- A grip on a robot's hatch. Two of them serve to lift the hatch off for service; they are not for lifting the machine.
- Hatch: 2 mm steel sheet with two 5.5 mm holes for each handle, 128 mm apart. It is reached from below once it is off.
- A 1 mm washer, 15 mm across, lies under each foot.
- Hand: four fingers must pass under the grip.
- Height: up to 60 mm above the hatch.
- Load: a pull of 200 N in the middle. The hatch itself weighs only a few kilograms.
- Rain, sun and knocks.
- 200 a year.

A bow bent from one rod needs no joints and no tooling of its own. I use 10 mm aluminium rod, powder-coated.

The hole spacing sets the legs 128 mm apart, which leaves 118 mm between them. The bow is 35 mm high, so there are 25 mm under the grip, and the washer adds one more: room for fingers, and well within the height allowed.

With 200 N in the middle, and no help counted from the legs, 200 × 128 / 4 = 6,400 N mm. That is 65 MPa in a 10 mm rod.

The corners are bent to 18 mm at the rod's centre line, which is tight. I therefore choose 6061 in the softer T4 temper, which bends more readily than T6 and still yields well above that stress.

Each foot is tapped M5, 10 mm deep, so the screws come from below and nothing shows on top.

The model, in CadQuery:

```python
"""Handle."""

import cadquery as cq

PITCH = {3: 0.5, 4: 0.7, 5: 0.8, 6: 1, 8: 1.25, 10: 1.5, 12: 1.75}  # coarse threads
HANDLE_D, HANDLE_SPAN, HANDLE_H, HANDLE_R, HANDLE_TAP = 10, 128, 35, 18, 10


def drilled(*steps):
    """A blind hole that runs down from z = 0 through steps (diameter, depth) and ends in the drill's point."""
    points, top = [], 0
    for d, depth in steps:
        points, top = [(d / 2, -depth), (d / 2, -top), *points], depth
    outline = [(0, -top - 0.6 * points[0][0]), *points, (0, 0)]
    return cq.Workplane("XZ").polyline(outline).close().revolve(360, (0, 0), (0, 1))


def tapped(d, depth):
    """A blind tapped hole, drilled three pitches deeper."""
    return drilled((d, depth), (d - PITCH[d], depth + 3 * PITCH[d]))


half, top = HANDLE_SPAN / 2, HANDLE_H - HANDLE_D / 2
bow = (
    cq.Workplane("XZ")
    .moveTo(-half, 0)
    .lineTo(-half, top - HANDLE_R)
    .tangentArcPoint((-half + HANDLE_R, top), relative=False)
    .lineTo(half - HANDLE_R, top)
    .tangentArcPoint((half, top - HANDLE_R), relative=False)
    .lineTo(half, 0)
)
handle = cq.Workplane("XY").moveTo(-half, 0).circle(HANDLE_D / 2).sweep(bow)

hole = tapped(5, HANDLE_TAP).rotate((0, 0, 0), (1, 0, 0), 180)
for x in (-half, half):
    handle = handle.cut(hole.translate((x, 0, 0)))

result = handle
```
